A narrow site machine of 2.4 t, laden, needs a cross member low in its frame, just behind the driven axle. Measured from the centreline and the floor, it joins two 8 mm axle plates at 212 to 220 mm each side, a bulkhead on its rear face, and near each end two 10 mm lugs, 61 mm apart, whose outsides lie 97.5 and 178.5 mm up and which meet it out to 440 and 420 mm. Sockets of 80 × 60 mm stand on its top, centred 440 mm out. When the machine leans, a support leg on the lugs pushes up with 9 kN, 1,058 mm from the centreline and 168 mm behind the member's middle. It must stand at least 80 mm above the floor. It works in wet and dirt; 60 are needed a year.

The leg bends the member most at the axle plate: 9 kN × (1,058 − 220) mm = 7.5 kN m. It also twists it with 9 × 0.168 = 1.5 kN m. A closed section suits both, so this is a length of cold-formed square tube in S355, sawn to length and welded in.

The lugs decide the size. They stand 81 mm over their outsides, so a 90 mm tube takes both within its height, and an 80 mm socket within its width. Its flats are only 70 mm wide, though, so lugs and sockets reach over the rounded corners: the upper lug's outer edge stands 2.4 mm off the tube, the other edges less than 2 mm. The welds there need a leg that much longer. With 5 mm walls the section modulus is about 43,000 mm³, which gives 175 MPa in bending, and the twist adds about 21 MPa of shear. The tube is 960 mm long, so it ends 10 mm beyond the sockets and leaves a ledge for their welds. It has no holes: everything is welded to its faces. With open ends, wet and dirt would get in and rust it from inside, where no paint reaches, so each end has a 4 mm plate, 84 mm square with 7 mm corners, welded on all round. The plates lie 3 mm inside the tube's edge, which leaves a ledge for their welds, and make the member 968 mm long.

The part in CadQuery (millimetres):

```python
"""Cross tube, along z, with the machine's centreline at z = 0; y is up, and y = 0 lies 137 mm above the floor."""

import cadquery as cq

CROSS_TUBE = 90
CROSS_HALF = 480
END_HALF, END_R, END_T = 42, 7, 4  # the end plates, 3 mm inside the tube's edge to leave a ledge for their welds


def hollow_section(w, h, wall, length):
    """Cold-formed hollow section to EN 10219: the outside corners have a radius of two walls."""
    outside = cq.Workplane("XY").box(w, h, length).edges("|Z").fillet(2 * wall)
    inside = cq.Workplane("XY").box(w - 2 * wall, h - 2 * wall, length).edges("|Z").fillet(wall)
    return outside.cut(inside)


tube = hollow_section(CROSS_TUBE, CROSS_TUBE, 5, 2 * CROSS_HALF)
for side in (-1, 1):  # a plate on each end, welded all round, keeps wet and dirt out
    plate = (
        cq.Workplane("XY")
        .box(2 * END_HALF, 2 * END_HALF, END_T)
        .edges("|Z")
        .fillet(END_R)
        .translate((0, 0, side * (CROSS_HALF + END_T / 2)))
    )
    tube = tube.union(plate)

result = tube
```
